This piece stands between a pump's foot plate and the rubber buffer above it. It carries the weight every day, and takes over from the rubber if the rotor seizes. The foot's top face is the datum.

- The buffer's steel end plate, Ø24.4 mm with an M8 thread open downward, sits 13 mm above the datum. An M8 screw comes up through the foot on the same axis.
- Fixed to the pump is a skirt of Ø27 mm bore round the piece. A retaining ring in it, Ø23 mm inside, lies 6 to 7.2 mm above the datum.
- In running, skirt and ring move with the pump and must not touch the piece.
- In a seizure the piece must catch the skirt, at an estimated 4.2 kN sideways that is still to be tested, and must hold the ring if the pump lifts.
- 2,000 pieces a year, for indoor use.

The piece has to clear a skirt and a ring in daily running, yet catch both in a seizure. A headed bush does that, turned and drilled from 303 stainless bar.

The head is Ø26 and, when centred, 0.5 mm clear of the skirt all round. The stem is Ø21, 1 mm clear of the ring, so in a sideways knock the head reaches the strong skirt before the stem reaches the thin ring. The head overlaps the ring by 1.5 mm, which keeps the pump from lifting off.

The head is 4 mm thick, and its underside stands 1.8 mm above the ring, so the buffer can work freely.

At 13 mm the bush fills the height between foot and buffer. Its bore lets one M8 screw clamp foot, bush and buffer plate together, metal on metal. Only the screw centres the bush, so the bore is a close Ø8.4: that leaves 0.2 mm of play to each side, and keeps the head 0.3 mm clear of the skirt even when the bush is clamped off centre. The usual Ø9 would leave 0.5 mm of play, and the head could touch the skirt in daily running. The 4.2 kN meets the head 11 mm up and bends the stem with 4,200 N × 11 mm / 886 mm³ = 52 MPa.

The part in build123d (millimetres):

```python
"""Buffer stop. Stands between foot and buffer. Its head floats in the pump's skirt, 0.5 clear of it when centred, and 1.8 over the ring."""

from build123d import *

Z_BASE = 30
FOOT_T = 6
BUFFER_H = 15
BUFFER_THREAD = 8
BUFFER_CAP_T = 6
BUFFER_CAP_SUNK = 10
Z_BUFFER = Z_BASE + BUFFER_CAP_SUNK - BUFFER_CAP_T
STOP_D, STOP_HEAD, STOP_H = 21, (26, 4), Z_BUFFER - BUFFER_H - FOOT_T
STOP_BORE = BUFFER_THREAD + 0.4  # close, as only the screw centres the stop in the skirt


def outline(points, plane=Plane.XZ):
    """A closed sketch through (x, y) or (x, y, corner radius)."""
    with BuildSketch(plane) as sketch:
        Polygon(*[p[:2] for p in points], align=None)
        for x, y, radius in (p for p in points if len(p) == 3):
            fillet(sketch.vertices().sort_by_distance((x, y, 0))[0], radius)
    return sketch.sketch


eye, r, head, under = STOP_BORE / 2, STOP_D / 2, STOP_HEAD[0] / 2, STOP_H - STOP_HEAD[1]
with BuildPart() as stop:
    revolve(outline([(eye, 0), (r, 0), (r, under, 0.5), (head, under), (head, STOP_H), (eye, STOP_H)]), Axis.Z)

result = stop.part
```
